- Gives a machine frame of anodised aluminium profile its protective earth terminal.
- Frame: a flat face with an 8.2 mm wide slot along it, taking M5 nuts that are 18 mm long. The anodising is scraped off at this spot.
- Terminal: an M5 x 10 press-in stud, set from behind and flush there, with a toothed washer 10 mm wide and a nut. It carries the ring lug of a 2.5 mm thick earth lead.
- The terminal must not turn or loosen when its nut is tightened, and undoing the lead must not undo the joint to the frame.
- A C10 breaker cuts off a fault. It may need 100 A to trip at once, and the fault current can be higher until it does.
- Dry indoor air, inside the table.
- 200 a year.

A stud cannot be pressed into the slot itself, so a small plate bridges the slot and brings the stud with it. Two M5 screws, one at each side of the stud, press the plate on the scraped aluminium. They stop it from turning, and they stay tight when the lead is taken off.

The screws are 38 mm apart. This leaves 20 mm between the two slot nuts, and about 9 mm between the stud's washer and each screw head, so a lug and a socket fit.

The plate is 56 x 24 mm with 3 mm corners, cut by laser and tumbled. At 24 mm it covers the 8.2 mm slot with some 8 mm of contact along either side. Galvanised sheet conducts at its surface and needs no coat that would insulate. At 2 mm it is thick enough to hold the pressed stud in its 5 mm hole.

The part in build123d (millimetres):

```python
"""Earth plate."""

from build123d import *

CLEAR = {3: 3.4, 4: 4.5, 5: 5.5, 6: 6.6, 8: 9}
STANDING = (Align.CENTER, Align.CENTER, Align.MIN)
EARTH_PLATE = (56, 24)
EARTH_PLATE_T = 2
EARTH_PLATE_SCREWS = ((-19, 0), (19, 0))


def disc(d, z0, z1, points=((0, 0),), mode=Mode.ADD):
    with Locations(*[(x, y, z0) for x, y in points]):
        Cylinder(d / 2, z1 - z0, align=STANDING, mode=mode)


def hole(d, z0, z1, points=((0, 0),)):
    disc(d, z0, z1, points, Mode.SUBTRACT)


def plate(across, along, radius, z0, z1):
    """A rectangle with round corners; each size is a width about the origin, or its two edges."""
    (x0, x1), (y0, y1) = [size if isinstance(size, tuple) else (-size / 2, size / 2) for size in (across, along)]
    with BuildSketch(Plane.XY.offset(z0)) as outline:
        with Locations(((x0 + x1) / 2, (y0 + y1) / 2)):
            RectangleRounded(x1 - x0, y1 - y0, radius)
    extrude(outline.sketch, z1 - z0)


# It bridges a slot of the frame, whose anodising is scraped off there, and carries the frame's M5 earth stud.
with BuildPart() as piece:
    plate(*EARTH_PLATE, 3, 0, EARTH_PLATE_T)
    hole(CLEAR[5], 0, EARTH_PLATE_T, EARTH_PLATE_SCREWS)
    hole(5, 0, EARTH_PLATE_T)

result = piece.part
```
